Each folding rotor blade swings on one screw, which also holds it to the motor. If the screw fails, the blade flies off. Datum: the top face of the motor's bell, z up, mm.

Bell: tapped M1.4 x 0.3 through a roof 1.7 thick, with the first 0.35 opened to 1.5. The motor's windings begin at z -2.2 and must not be touched.

Blade eye: bore 2.4 up to z 2.65, then a recess 4.1 wide up to z 3.6. The blade must swing freely with the screw fully tight, and nothing may stand above the eye.

At 12,600 rpm the blade pulls sideways with about 11 N, and it may strike furniture. Owners change blades themselves with a small cross-head driver. The screw is set with a thread-locking adhesive, at the factory and again at each change of blade. The screw sees damp grass and indoor air. Quantity: 240,000 a year.

A plain screw would clamp the blade, so this one has a shoulder that tightens on the bell. The shoulder is 2.85 mm long, 0.2 mm more than the seat in the eye, and 2.2 mm thick, which leaves 0.1 mm a side.

The head is 3.9 mm wide and 0.7 mm high. Its top is at z 3.55, just below the eye's rim. The threaded end is 1.65 mm long, so the tip stays 0.55 mm above the windings. Its short plain neck lies in the bell's relief, and about 1.3 mm of thread engages.

Vibration and the swinging blade could unscrew it, so the thread-locking adhesive is needed every time. A low-strength grade lets the small driver undo it. It goes on the thread only, as in the eye it would stop the blade from swinging. Spare blades must come with the adhesive and this instruction.

If the shoulder's face gave no help, the blade's pull would bend the thread's core by 11 N x 1.7 mm. Over a section modulus of 0.108 mm³ that is about 173 MPa. Hardening to class 10.9 leaves a large reserve for blade strikes.

At 240,000 a year, heading from wire and rolling the thread waste almost no steel. Nickel plating resists damp. The cross recess is size 00.

The part in build123d (millimetres):

```python
"""Blade screw."""

import math
from build123d import *

DRAFT = 1
SCREW = 1.4
BLADE_SCREW_HEAD = (3.9, 0.7)
SHOULDER_D, SHOULDER_LONG, BLADE_THREAD = 2.2, 2.85, 1.65  # the tip stays 0.55 above the windings


def lean(height, angle=DRAFT):
    return abs(height) * math.tan(math.radians(angle))


def mirrored(half):
    """A closed outline, anticlockwise, from its right half."""
    return [*half, *[(-u, v) for u, v in reversed(half)]]


def inset(points, by):
    """An anticlockwise outline moved inward, by one distance or by one for each corner."""
    moved = []
    for k, p in enumerate(points):
        a, b = (Vector(p) - Vector(points[k - 1])).normalized(), (Vector(points[(k + 1) % len(points)]) - Vector(p)).normalized()
        step = (by[k] if isinstance(by, list) else by) / (1 + a.dot(b))
        moved.append((p[0] - (a.Y + b.Y) * step, p[1] + (a.X + b.X) * step))
    return moved


def level(points, z):
    return Wire.make_polygon([(x, y, z[k] if isinstance(z, list) else z) for k, (x, y) in enumerate(points)])


def stack(*wires):
    return Solid.make_loft(list(wires), ruled=True)


def tapered(points, z0, z1, angle=DRAFT):
    """A prism with that outline at z0, which narrows toward z1."""
    return stack(level(points, z0), level(inset(points, lean(z1 - z0, angle)), z1))


def turned(profile, angle=360, start=0):
    """A profile of (radius, z), revolved about z."""
    return Solid.revolve(Face(Wire.make_polygon([(r, 0, z) for r, z in profile])), angle, Axis.Z).rotate(Axis.Z, start)


def cross_outline(across, wide):
    a, b = across / 2, wide / 2
    return mirrored([(b, -a), (b, -b), (a, -b), (a, b), (b, b), (b, a)])


BLADE_SCREW_PROFILE = [(0, -BLADE_THREAD), (SCREW / 2, -BLADE_THREAD), (SCREW / 2, 0), (SHOULDER_D / 2, 0), (SHOULDER_D / 2, SHOULDER_LONG), (BLADE_SCREW_HEAD[0] / 2, SHOULDER_LONG),
                       (BLADE_SCREW_HEAD[0] / 2, SHOULDER_LONG + BLADE_SCREW_HEAD[1] - 0.15), (BLADE_SCREW_HEAD[0] / 2 - 0.2, SHOULDER_LONG + BLADE_SCREW_HEAD[1]), (0, SHOULDER_LONG + BLADE_SCREW_HEAD[1])]
RECESS = (1.7, 0.45, 0.9)  # size 00 cross: across, wide, deep

top = BLADE_SCREW_PROFILE[-1][1]
with BuildPart() as screw:
    add(turned(BLADE_SCREW_PROFILE))
    add(tapered(cross_outline(*RECESS[:2]), top, top - RECESS[2], 0), mode=Mode.SUBTRACT)

result = screw.part
```
